Between the gearmotor's 17-tooth pinion and the 32-tooth gear on the axle there is a gap to bridge. Please design the idler. Both neighbours are module 1, 20°, with teeth 12 mm wide, in one plane. The idler's centre lies 43 mm from the pinion's and 50.5 mm from the axle gear's.

It turns on a fixed 10 mm pin, in a sintered bush of 10 x 14 x 12 mm. Count the teeth's near face as zero: the housing wall is at −1 mm, with a 14 mm collar on the pin up to −0.2, and the lid is at 13 mm. The pinion drives with up to 3 N·m in either direction, and the idler makes only about 2.4 rpm. Everything runs in grease. The carriage is carried by hand, so spare the weight. One in each, 300 a year.

The centre distances fix the teeth: 2 x 43 − 17 = 69, and 2 x 50.5 − 32 gives the same 69. The face is 12 mm, like its neighbours.

Tooth force is 3 N·m / 8.5 mm = 353 N. Over 12 mm of module 1 with a form factor near 0.43, that bends the teeth with about 70 MPa, and from both sides, as on any idler. Quenched and tempered 42CrMo4 takes this without case hardening, so nothing distorts after hobbing.

The blank is turned and then hobbed on its 14 mm bore, so the teeth run true to the bush that is pressed in there. A 20 mm hub stands 0.8 mm proud on the lid's side, so that it and not the toothed rim meets the lid.

Six 15 mm holes on a 20 mm radius take out 100 g. They leave 5 mm between them and almost 6 mm under the teeth.

The part in CadQuery (millimetres):

```python
"""Idler gear. A sintered bush is pressed into it."""

import math
import cadquery as cq

SIDES = (-1, 1)
LEAD_IN = 0.3


def sin(degrees):
    return math.sin(math.radians(degrees))


def cos(degrees):
    return math.cos(math.radians(degrees))


MODULE = 1
IDLER_TEETH = 69
BACKLASH = 0.1
TEETH_W = 12
IDLER_HUB_D = 20
IDLER_HUB_L = 0.8
PLAIN_D = 14
IDLER_HOLE_D, IDLER_HOLE_R, IDLER_HOLE_COUNT = 15, 20, 6


def gear_outline(teeth):
    """Involute teeth of 20 degrees, one of them on +x."""
    pitch_r = MODULE * teeth / 2
    base, tip, root = pitch_r * cos(20), pitch_r + MODULE, pitch_r - 1.25 * MODULE

    def involute(r):
        a = math.acos(min(base / r, 1))
        return math.degrees(math.tan(a) - a)

    def half(r):
        return 90 / teeth - math.degrees(BACKLASH / 2 / pitch_r) + involute(pitch_r) - involute(r)

    def point(r, way, k):
        angle = 360 * k / teeth + way * half(r)
        return (r * cos(angle), r * sin(angle))

    low, high = SIDES
    outline = cq.Workplane("XY").moveTo(*point(root, low, 0))
    for k in range(teeth):
        if k:
            outline = outline.lineTo(*point(root, low, k))
        outline = (
            outline.threePointArc(point(pitch_r, low, k), point(tip, low, k))
            .lineTo(*point(tip, high, k))
            .threePointArc(point(pitch_r, high, k), point(root, high, k))
        )
    return outline.close()


def gear(teeth, hub_d, hub_l, bore, lead_in=LEAD_IN):
    """Teeth from z = 0 to their width; the hub stands above them. All run in lithium grease."""
    return (
        gear_outline(teeth)
        .extrude(TEETH_W)
        .faces(">Z")
        .workplane(origin=(0, 0, 0))
        .circle(hub_d / 2)
        .extrude(hub_l)
        .faces(">Z")
        .workplane(origin=(0, 0, 0))
        .hole(bore)
        .edges("%CIRCLE")
        .filter(lambda e: abs(e.radius() - bore / 2) < 1e-4)
        .chamfer(lead_in)
    )


result = (
    gear(IDLER_TEETH, IDLER_HUB_D, IDLER_HUB_L, PLAIN_D)
    .faces("<Z")
    .workplane(origin=(0, 0, 0))
    .polarArray(IDLER_HOLE_R, 0, 360, IDLER_HOLE_COUNT)
    .hole(IDLER_HOLE_D)
)
```
